At each end of a mower's rotor a bearing housing with a flange of 164 mm and a seat of 85 mm has to be closed on its outer side, against dust and cut grass. All sizes are from the rotor's axis: six M10 bolts pass through the flange on a 140 mm circle, with two threaded jacking holes between them; at one end a 62 mm sleeve turns through the opening, and at the other a sealing cap for a 64 mm hole is pressed in. At the driven end a ring of 76 x 85 mm, flush with the flange, hands on up to 2 kN of outward thrust; both ends should take the same part, 200 a year.

One flat disc serves both ends. Its 64 mm bore clears the turning sleeve by 1 mm all round and takes the cap at the other end. It also overlaps the thrust ring completely. The disc is as large as the flange, so it shuts the jacking threads against dirt too.

The plate has to carry the thrust. Each of the six bolts holds 2,000 / 6 = 333 N, 30 mm outside the ring's middle, which is 10 N m. Over 44 mm of plate, a sixth of the seat's circumference, 4 mm gives about 85 MPa, well within S355.

The housing bolts hold the cover as well, through 11 mm holes, so it needs no screws of its own. With no fits to machine, it is laser-cut and painted.

CAD program (build123d, mm):

```python
"""Bearing cover."""

import math
from build123d import *

CLEAR = {3: 3.4, 4: 4.5, 5: 5.5, 6: 6.6, 8: 9, 10: 11, 12: 13.5, 16: 17.5}
HOUSING_PCD = 140
HOUSING_D = 164
BEARING_COVER_T, BEARING_COVER_BORE = 4, 64


def polar(r, degrees):
    return r * math.cos(math.radians(degrees)), r * math.sin(math.radians(degrees))


def circle_of(diameter, count, start=0):
    return [polar(diameter / 2, start + 360 * k / count) for k in range(count)]


def holes(points, d):
    with Locations(*points):
        Circle(d / 2, mode=Mode.SUBTRACT)


HOUSING_BOLTS = circle_of(HOUSING_PCD, 6, -90)

with BuildPart() as part:
    with BuildSketch():
        Circle(HOUSING_D / 2)
        holes([(0, 0)], BEARING_COVER_BORE)
        holes(HOUSING_BOLTS, CLEAR[10])
    extrude(amount=BEARING_COVER_T)

result = part.part
```
